Two bearings, 28 mm across, that fix a ball screw need their outer rings held against 1,388 N; the same part is the last stop for the screw's nut, which can arrive with 4.3 kN. Take the outer rings' face as z 0: the housing's recess is 47.4 across with its floor at z -0.5 and its rim at z 4, and has four M4 threads on a 37 circle. A 17 mm collar turns in the middle from z 0 to 4, followed by the 16 mm screw. The nut must stop at z 9.5; its flat steel face has a 22 mm wiper in the centre and screw heads, 8.5 across and 5 high, on a 38 circle. Production is 1,000 a year.

Clamp and stop share one axis, so one turned piece does both. I use C45 because the nut's steel strikes it, and blacken it.

The disc is 47 across and 4 thick, flush with the housing's rim. It touches only the rings, since the recess floor lies 0.5 lower. Thrust puts 1,388 / 4 = 347 N on each M4, and countersunk heads keep the face clear.

A boss, 26 across, rises 5.5 to z 9.5. It fits inside the nut's ring of screw heads, whose inner edge is 29.5 across, and holds the heads 0.5 off the disc. Both end faces are relieved by 0.5 within 23 mm: on one side this clamps the outer rings near their rims, on the other it clears the wiper. The stop ring left between 23 and 26 has 115 mm², so 4.3 kN gives 37 MPa.

The bore is 17.6. With the collar it leaves a 0.3 gap that hinders dirt without rubbing.

The model, in build123d:

```python
"""Bearing retainer. z = 0 bears on the outer rings; the boss is relieved for the nut's wiper."""

from math import cos, radians, sin
from build123d import *

AXIS_Z = 35
LEAD_IN = 0.5
CLEAR = {3: 3.4, 4: 4.5, 5: 5.5}


def about_axis(circle, *angles):
    """Places (x, height) on a circle about the screw, which lies AXIS_Z high in the whole module; less AXIS_Z, the height serves as this part's y."""
    return [(circle / 2 * cos(radians(a)), AXIS_Z + circle / 2 * sin(radians(a))) for a in angles]


DIAGONALS = (45, 135, 225, 315)
RETAINER_D, RETAINER_T, RETAINER_BORE, RETAINER_RELIEF_D, RETAINER_RELIEF, RETAINER_SINK_D = 47, 4, 17.6, 23, 0.5, 9
RETAINER_HOLES = about_axis(37, *DIAGONALS)
RETAINER_BOSS_D, RETAINER_BOSS = 26, 5.5  # the near hard stop: it meets the nut's flange inside the ring of screw heads


def on_top(places, z):
    return [Pos(x, y, z) for x, y in places]


def turned(outline, axis=Axis.Z):
    """A solid of revolution from (radius, length) corners, about z or y."""
    with BuildPart() as solid:
        with BuildSketch(Plane.XZ if axis == Axis.Z else Plane.XY):
            Polygon(*outline, align=None)
        revolve(axis=axis)
    return solid.part


def sink(tool, places):
    """Takes a tool's shape out of the part that is being built, at each place."""
    with Locations(*places):
        add(tool, mode=Mode.SUBTRACT)


r, hole, relief = RETAINER_D / 2, RETAINER_BORE / 2, RETAINER_RELIEF_D / 2
cone, boss, stop = (RETAINER_SINK_D - CLEAR[4]) / 2, RETAINER_BOSS_D / 2, RETAINER_T + RETAINER_BOSS
with BuildPart() as retainer:
    add(turned([(hole, RETAINER_RELIEF), (relief, RETAINER_RELIEF), (relief, 0), (r - LEAD_IN, 0), (r, LEAD_IN), (r, RETAINER_T),
                (boss, RETAINER_T), (boss, stop), (relief, stop), (relief, stop - RETAINER_RELIEF), (hole, stop - RETAINER_RELIEF)]))
    countersunk = turned([(0, 0), (RETAINER_SINK_D / 2, 0), (CLEAR[4] / 2, -cone), (CLEAR[4] / 2, -RETAINER_T), (0, -RETAINER_T)])
    sink(countersunk, on_top([(x, z - AXIS_Z) for x, z in RETAINER_HOLES], RETAINER_T))

result = retainer.part
```
